This is the cushion between a wearer's thigh and a metal shell. It presses on the leg with up to 474 N at each step, through clothing, and must come out for washing, so hook-and-loop tape holds it in the shell.

The shell's inner surface, from its outer tip: 53 mm straight, a 90 degree bend of 43 mm radius, 29 mm flat, 20 degrees more at the same radius, and a 16 mm lip. It is 108 high with 12 mm corners.

Fastener heads up to 7.6 mm across stand on that surface. Measured from mid-height, rivets lie 12 mm from both ends at 29 up and down. Screws lie 9 mm either side of the flat's middle, at 0 and at 29 up and down. One more is at mid-height, 65 degrees back round the large bend from the flat. The wearer must feel none of them. 200 a year.

Edges and screw heads are what hurts, so the pad deals with both. It is 10 mm thick and stands 4 mm past the shell at top and bottom, 116 mm in all, so the skin never meets the metal's long edges. Its corners grow to 16 mm to match. At the ends it stops flush, where the straps pass.

Eleven 10 mm holes let the heads sink in instead of pressing through. The leg bears on the pad's inner face, 88 mm wide across the push. Over the 108 mm that the shell backs, less the holes, that leaves about 8900 mm², so the pressure is about 53 kPa.

Since the shell curves one way only, the pad can be cut flat, 171 mm long at mid-thickness. One steel-rule die cuts outline and holes in a stroke, for little tooling money. The foam is then curved over a form to lie in the bend without creasing. The shape is the same above and below mid-height, so one pad fits either leg.

The part in CadQuery (millimetres):

```python
"""Thigh pad."""

import math
import cadquery as cq

CUFF_T = 2
CUFF_R = 45
THIGH_DEPTH = 98
THIGH_H = 108
THIGH_FLAT = 29
THIGH_LIP = (20, 16)
PAD_T = 10
RIVET_END = 12
CUFF_STRAPS = (-29, 29)
HORN_ANGLE = 65

PAD_GROW = 4
PAD_CORNER = 12 + PAD_GROW
PAD_HOLE = 10
CUFF_BEND = CUFF_R - CUFF_T / 2
PAD_BEND = CUFF_BEND - (CUFF_T + PAD_T) / 2
THIGH_SCREWS = [(s, z) for z in (0, *CUFF_STRAPS) for s in (-9, 9)]


def sin(degrees):
    return math.sin(math.radians(degrees))


def cos(degrees):
    return math.cos(math.radians(degrees))


def bend(y, r, heading, along=0):
    """A point on the bend centred at height y, or further along its tangent."""
    return (
        THIGH_DEPTH - CUFF_R + r * sin(heading) + along * cos(heading),
        y - r * cos(heading) + along * sin(heading),
    )


height = THIGH_H + 2 * PAD_GROW
outer, inner = PAD_BEND + PAD_T / 2, PAD_BEND - PAD_T / 2
low, high = PAD_BEND, PAD_BEND + THIGH_FLAT  # centres of the two bends
lip_angle, lip = 90 + THIGH_LIP[0], THIGH_LIP[1]

pad = (
    cq.Workplane("XY", origin=(0, 0, -height / 2))
    .moveTo(0, -PAD_T / 2)
    .lineTo(*bend(low, outer, 0))
    .threePointArc(bend(low, outer, 45), bend(low, outer, 90))
    .lineTo(*bend(high, outer, 90))
    .threePointArc(bend(high, outer, 90 + THIGH_LIP[0] / 2), bend(high, outer, lip_angle))
    .lineTo(*bend(high, outer, lip_angle, lip))
    .lineTo(*bend(high, inner, lip_angle, lip))
    .lineTo(*bend(high, inner, lip_angle))
    .threePointArc(bend(high, inner, 90 + THIGH_LIP[0] / 2), bend(high, inner, 90))
    .lineTo(*bend(low, inner, 90))
    .threePointArc(bend(low, inner, 45), bend(low, inner, 0))
    .lineTo(0, PAD_T / 2)
    .close()
    .extrude(height)
)

# the corners of both ends
pad = pad.edges().filter(lambda e: abs(e.Length() - PAD_T) < 0.01).fillet(PAD_CORNER)

# rivets near both ends, screws in the flat back
lip_plane = cq.Plane(
    origin=(*bend(high, PAD_BEND, lip_angle, lip - RIVET_END), 0),
    xDir=(cos(lip_angle), sin(lip_angle), 0),
    normal=(sin(lip_angle), -cos(lip_angle), 0),
)
rivets = [(0, z) for z in CUFF_STRAPS]
for plane, points in (
    (cq.Plane.named("XZ", origin=(RIVET_END, 0, 0)), rivets),
    (cq.Plane.named("YZ", origin=(*bend(low, PAD_BEND, 90, THIGH_FLAT / 2), 0)), THIGH_SCREWS),
    (lip_plane, rivets),
):
    pad = pad.cut(
        cq.Workplane(plane)
        .pushPoints(points)
        .circle(PAD_HOLE / 2)
        .extrude(PAD_T / 2 + 1, both=True)
    )

# in a thick bend a hole opens on the outside and closes on the inside
horn = 90 - HORN_ANGLE
sections = []
for r in (outer + 1, inner - 1):
    span = 2 * r * math.sin(PAD_HOLE / 2 / PAD_BEND)
    stretch = cq.Matrix([[span / PAD_HOLE, 0, 0, 0], [0, 1, 0, 0], [0, 0, 1, 0]])
    place = cq.Location((*bend(low, r, horn), 0), (0, 0, 1), horn) * cq.Location((0, 0, 0), (1, 0, 0), 90)
    circle = cq.Wire.makeCircle(PAD_HOLE / 2, cq.Vector(0, 0, 0), cq.Vector(0, 0, 1))
    sections.append(circle.transformGeometry(stretch).moved(place))

result = pad.cut(cq.Workplane(obj=cq.Solid.makeLoft(sections)))
```
